In a pool robot's side drive, this part takes the turn from an idler and passes it to a ring gear in the rear wheel. Datum: the axis of its pin, with z = 0 at the idler's inner face and z outward.

- The idler has 34 teeth, module 1.5, 20°, at z = 0 to 8, with its axis 51 mm away. Speed stays the same: 110 rpm.
- The ring has 100 internal teeth of the same module at z = 19.5 to 27.5, its axis 60 mm away. It must turn at a fifth of the speed.
- Inside the ring's width nothing wider than the meshing teeth fits. Short of it there is more room. Past it the wheel's web closes the ring: its wall starts at z = 27.5, 10.5 mm from this part's axis, and is 10 mm from it at z = 29.
- A fixed steel pin of 8 mm, with a boss ending at z = -0.3 and a clip at z = 29.3.
- A guard plate's edge passes 22 mm from the axis at z = 13 to 15.
- Up to 1.5 N m at stall.
- Runs in sandy, chlorinated water without grease; 40,000 a year.

The centre distances and speeds fix the teeth: 34 to match the idler, and 20 for the ring. Both are moulded in one piece of acetal, so no joint has to carry the 1.5 N m between them. The harder-worked tooth is the pinion's, with 1.5 N m / 15 mm = 100 N over 7 mm of engaged width, about 30 MPa.

Between the gears runs a neck 36.4 mm across, wider than the pinion. It ends at z = 18.5, 1 mm short of the ring, and clears the guard's edge by 3.8 mm.

Solid, this would sink and warp in the mould. It is cored from the idler's side in three steps, 5.5, 16 and 24 mm deep, which leaves rims, neck and webs at 2.5 to 3.2 mm round a slim hub. The bore is 8.2 mm at its middle and opens slightly to both ends, where the mould's two pins draw. The hub is 29 mm long, with 0.6 mm of play between boss and clip.

The model, in build123d:

```python
"""Rear gear."""

import math
from build123d import *

WALL = 2.5
DRAFT = 1.0
PIN_DRAFT = 0.6
BORE_DRAFT = 0.5
UP = (0, 0, 1)
RIGHT = (1, 0, 0)
AHEAD = (0, 1, 0)
MODULE, BACKLASH, FACE = 1.5, 0.25, 8
PINION_TEETH = 20
TRAIN_TEETH = 34
PINION_AT = 18.5
GEAR_HUB = 29
PIN_D = 8


def lean(length, draft=DRAFT):
    return length * math.tan(math.radians(draft))


def polar(radius, angle, centre=(0, 0)):
    return centre[0] + radius * math.cos(math.radians(angle)), centre[1] + radius * math.sin(math.radians(angle))


def post(at, d, length, way=UP, draft=PIN_DRAFT):
    """A round post or hole, d across where it starts, narrowing by the draft."""
    plane = Plane(at, z_dir=way)
    return Solid.make_cone(d / 2, d / 2 - lean(length, draft), length, plane) if draft else Solid.make_cylinder(d / 2, length, plane)


def block(at, width, length, height, radius=0.0, way=UP, draft=DRAFT):
    """A pad, rib or pocket with round corners, narrowing by the draft. Its width lies along x, or along y if it points along x."""
    with BuildPart() as part:
        with BuildSketch(Plane(at, x_dir=AHEAD if way[0] else RIGHT, z_dir=way)):
            RectangleRounded(width, length, radius) if radius else Rectangle(width, length)
        extrude(amount=height, taper=draft)
    return part.part


def turned(profile):
    """A section of (radius, height) points revolved about z; a third value rounds that corner."""
    with BuildPart() as part:
        with BuildSketch(Plane.XZ) as section:
            with BuildLine():
                Polyline(*(point[:2] for point in profile), close=True)
            make_face()
            for r, z, rounding in (point for point in profile if len(point) == 3):
                fillet(section.vertices().sort_by_distance((r, z, 0))[0], rounding)
        revolve(axis=Axis.Z)
    return part.part


def teeth(count, internal=False):
    """Involute outline with a tooth on +x; internal: the opening of a ring, with a gap on +x."""
    pitch, pressure = MODULE * count / 2, math.radians(20)
    base = pitch * math.cos(pressure)
    root, tip = (pitch - 0.9 * MODULE, pitch + 1.25 * MODULE) if internal else (pitch - 1.25 * MODULE, pitch + MODULE)
    thick = math.pi * MODULE / 2 + (BACKLASH if internal else -BACKLASH) / 2
    roll = lambda r: math.tan(a := math.acos(min(base / r, 1))) - a
    half = lambda r: math.degrees(thick / 2 / pitch + roll(pitch) - roll(r))
    start = max(root, base)
    radii = (start, (start + tip) / 2, tip)
    edges = []
    for k in range(count):
        at = 360 * k / count
        rising, falling = [polar(r, at - half(r)) for r in radii], [polar(r, at + half(r)) for r in radii[::-1]]
        floor = [falling[-1], *([polar(root, at + half(start) + 0.6), polar(root, at + 360 / count - half(start) - 0.6)] if root < base else []),
            polar(start, at + 360 / count - half(start))]
        edges += [Edge.make_three_point_arc(*rising), Edge.make_line(rising[-1], falling[0]), Edge.make_three_point_arc(*falling),
            *(Edge.make_line(a, b) for a, b in zip(floor, floor[1:]))]
    return Face(Wire(edges))


def hub_bore(section, start):
    """Narrowest at the middle of the hub, where the two pins of the mould meet."""
    middle = Plane.XY.offset(start + GEAR_HUB / 2)
    with BuildPart() as bore:
        with BuildSketch(middle):
            add(section)
        extrude(amount=GEAR_HUB / 2 + 1, both=True, taper=-BORE_DRAFT)
    return bore.part


GATE_PADS, GATE_PAD_R = (60, 180, 300), 8.1  # beside the hub, so that no gate lies on its thrust face
bore = Face(Wire.make_circle(PIN_D / 2 + 0.1))

end = PINION_AT + FACE
with BuildPart() as gear:
    extrude(teeth(TRAIN_TEETH), FACE, dir=UP)
    extrude(teeth(PINION_TEETH).moved(Location((0, 0, PINION_AT))), FACE, dir=UP)
    add([post((0, 0, FACE), 36.4, PINION_AT - FACE), post((0, 0, end), 13.4, GEAR_HUB - end)])
    add([block((GATE_PAD_R - 1, 0, end), 4.4, 2.6, GEAR_HUB - end, 1).rotate(Axis.Z, angle) for angle in GATE_PADS])
    add(turned([(6.5, 0), (6.75, end - WALL), (10.5, end - WALL), (10.6, PINION_AT - WALL), (15.5, PINION_AT - WALL), (15.65, FACE - WALL),
        (20.4, FACE - WALL), (20.5, 0)]), mode=Mode.SUBTRACT)
    add(hub_bore(bore, 0), mode=Mode.SUBTRACT)

result = gear.part
```
